A carbon tube, 25 mm across, carries a drone's front right lift motor, and this part encloses its lower half. Put the datum where the motor's vertical axis crosses the tube's. The upper enclosure meets this one in the plane through the tube's axis. Its outline starts 48 ahead, is 92 wide at the motor, 50 at 118 behind, and 61 at 368 behind, where both butt against the wing and the depth is 17. The motor's mount, 38 wide and 42 long, reaches 15 down; its round socket for the tube, 29 across, runs on to 61 behind the motor's axis. Four M4 screws with 7.6 heads, on a 30 circle at 45° to the tube, are driven from below. Three motor leads, 4.2 thick, run along one side of the tube, 18 from its axis. They end beside the mount in a socket 8 wide and 22 long, its middle 23 out and 10 behind the motor, which reaches 8 down. The tube takes all thrust; rotor wash adds under 10 N. It flies in showers, and 100 are built a year.

With the thrust in the tube, this is a fairing: light, smooth and stiff enough to handle. A wall of 1.5 mm in sintered PA12 does it. Printing needs no tool for a shape that swells and narrows, and it builds the supports in.

Three cradles, each 8 mm long, bear on the tube at 83, 218 and 362 behind the motor. They are only 18 wide, so the leads pass beside them.

Under the motor the shell is 21 deep, which leaves about 4.5 mm below the mount. One square window, 29.4 on a side with 4.1 corners, gives the key access to all four screws. Its edges stand 4.1 outside the screws' centres, so the 7.6 heads pass. It also lets water out at the lowest point.

The nose is closed and the wing end open for tube and leads. The long edges are bonded to the upper half.

The part in CadQuery (millimetres):

```python
"""Front arm bottom right. y runs aft and z up; the motor's axis crosses the tube's at x = 0, y = -368, z = 220."""

import math
import cadquery as cq

BOOM_WALL = 1.5
BOND = 0.2
BOOM_Z = 220
FRONT_Y = -368
TUBE_D = 25
BOOM_FRONT = [(-416, 6, 214, 226, 0.6), (-411, 22, 207, 233, 0.65), (-396, 37, 201, 237, 0.8), (FRONT_Y, 46, 199, 238, 0.9), (-335, 39, 200, 238, 0.85),
              (-300, 28, 202, 238, 0.75), (-250, 25, 203, 238, 0.72), (-100, 26, 203, 239, 0.72), (0, 30.5, 203, 244, 0.83)]
FRONT_CRADLES = (-285, -150, -6)
DRIVER_HOLE = 8.2  # a key's way to each motor screw; here it sets the window's margin and corners
MOTOR_CIRCLE = 30
FAR = 700


def between(rows, count):
    """Rows at even steps on curves that pass through the given ones and never overshoot them."""
    steps = [math.hypot(b[0] - a[0], max(abs(v - u) for u, v in zip(a[1:], b[1:]))) for a, b in zip(rows, rows[1:])]
    rates = [[(v - u) / h for u, v in zip(a, b)] for a, b, h in zip(rows, rows[1:], steps)]
    slopes = [rates[0], *([2 * p * q / (p + q) if p * q > 0 else 0 for p, q in zip(a, b)] for a, b in zip(rates, rates[1:])), rates[-1]]
    out = []
    for i in range(count):
        s, k = i * sum(steps) / (count - 1), 0
        while k < len(steps) - 1 and s > steps[k]:
            s, k = s - steps[k], k + 1
        t, h = s / steps[k], steps[k]
        out.append([(1 + 2 * t) * (1 - t) ** 2 * a + t * (1 - t) ** 2 * h * p + t * t * (3 - 2 * t) * b + t * t * (t - 1) * h * q
                    for a, b, p, q in zip(rows[k], rows[k + 1], slopes[k], slopes[k + 1])])
    return out


def slope(rows, k, column):
    a, b = rows[max(k - 1, 0)], rows[min(k + 1, len(rows) - 1)]
    return (b[column] - a[column]) / (b[0] - a[0])


def leaning(rows, k, column):
    """How much wider a wall is across the rows than square to itself, where that column slopes."""
    return math.hypot(1, slope(rows, k, column))


def boom_body(rows, count, wall=0):
    """The lower half of a length of boom, flattened oval in section."""
    rows, wires = between(rows, count), []
    mid = BOOM_Z + (1 if wall else 0)
    for k, (y, w, z0, _, full) in enumerate(rows):
        w = w - wall * leaning(rows, k, 1)
        depth = z0 + wall * leaning(rows, k, 2) - mid
        outline = [(1, 0), (1, full), (0.9 * full, 1.6 - full / 2)]
        points = [cq.Vector(s * u * w, y, mid + v * depth) for s in (1, -1) for u, v in outline[::s]]
        lower = cq.Edge.makeBezier(points)
        seam = cq.Edge.makeLine(cq.Vector(-w, y, mid), cq.Vector(w, y, mid))
        wires.append(cq.Wire.assembleEdges([lower, seam]))
    return cq.Workplane(obj=cq.Solid.makeLoft(wires))


# The halves meet in a bonded seam
open_rows = [*BOOM_FRONT[1:-1], (BOOM_FRONT[-1][0] + 1, *BOOM_FRONT[-1][1:])]

inside = (
    cq.Workplane("XY")
    .pushPoints([(0, y) for y in FRONT_CRADLES])
    .box(18, 8, FAR, centered=(True, True, False))
)
room = boom_body(open_rows, 28, BOOM_WALL).cut(inside)

tube = cq.Workplane("XZ", origin=(0, FRONT_Y, BOOM_Z)).circle((TUBE_D + BOND) / 2).extrude(-FAR)

window_size = MOTOR_CIRCLE / math.sqrt(2) + DRIVER_HOLE
window = (
    cq.Workplane("XY", origin=(0, FRONT_Y, BOOM_Z - 30))
    .rect(window_size, window_size)
    .extrude(20)
    .edges("|Z")
    .fillet(DRIVER_HOLE / 2)
)

result = boom_body(BOOM_FRONT, 28).cut(room).cut(tube).cut(window)
```
